A linear actuator lifts a mower's cutting deck, and its rear eye needs a support on the chassis rail. Two of these pieces stand there, one on each flank of the 50 × 50 mm rail. With the pin as datum, x forward and z up, the rail's top lies at z -120; its corners have a 6 mm radius. The eye is 49 mm wide and turns on an M12 bolt. The actuator pushes the pin rearward with up to 3 kN, shared by the pair. Its gearbox is wider than the rail: nothing may stand more than 36 mm ahead of the pin at heights above z -36. Outdoor use; 1,200 pieces a year.

Each piece takes 1.5 kN at the pin, 120 mm above the rail, so 180 N m at its root. A flat S235 plate carries that on edge: 5 mm thick and 74 mm wide at the rail's top, it has 4,560 mm³ and sees 39 MPa.

Higher up there is less moment, and the gearbox needs the room. The rear edge is therefore straight, while the front edge slopes back to a 19 mm radius round the pin.

The foot overlaps the rail's flank by 44 mm and ends where the rail's lower corner begins to curve, so it lies flat for its welds. Standing on the flanks, the pair is 50 mm apart and leaves the eye 1 mm of side play.

The hole is 12.5 mm: close enough for a bolt that serves as a pivot, with room for the coat. One laser cut makes outline and hole.

CAD program (FreeCAD, mm):

```python
"""Post. Origin on the actuator's rear pin."""

import math

import FreeCAD as App
import Part
from FreeCAD import Vector

THIN_PLATE = 5
TUBE = 50
TUBE_R = 6
PIN_HOLE = 12.5
RAIL_Z = 435
RAIL_TOP = RAIL_Z + TUBE / 2
POST_PIN = (-436, 580)


def wrap(circles):
    """A closed outline, anticlockwise, tangent to circles (x, z, r). It passes a negative r as a hollow; r = 0 is a corner."""
    pairs = list(zip(circles, circles[1:] + circles[:1]))
    heads = [math.atan2(b[1] - a[1], b[0] - a[0]) + math.asin((a[2] - b[2]) / math.dist(a[:2], b[:2])) for a, b in pairs]
    on = lambda c, head: Vector(c[0] + c[2] * math.sin(head), 0, c[1] - c[2] * math.cos(head))
    edges = []
    for (a, b), before, head in zip(pairs, heads[-1:] + heads, heads):
        if a[2]:
            turn = (head - before) % math.tau if a[2] > 0 else -((before - head) % math.tau)
            edges.append(Part.Arc(on(a, before), on(a, before + turn / 2), on(a, head)).toShape())
        edges.append(Part.LineSegment(on(a, head), on(b, head)).toShape())
    return edges


def outline(circles):
    return Part.Face(Part.Wire(wrap(circles)))


foot, top = RAIL_Z - TUBE / 2 + TUBE_R - POST_PIN[1], RAIL_TOP - POST_PIN[1]
profile = outline([(-14, foot + 5, 5), (50, foot + 5, 5), (45, top, 10), (0, 0, 19)])
post = profile.translated(Vector(0, -THIN_PLATE / 2, 0)).extrude(Vector(0, THIN_PLATE, 0))
post = post.cut(Part.makeCylinder(PIN_HOLE / 2, THIN_PLATE, Vector(0, -THIN_PLATE / 2, 0), Vector(0, 1, 0)))

result = post
Part.show(result)
```
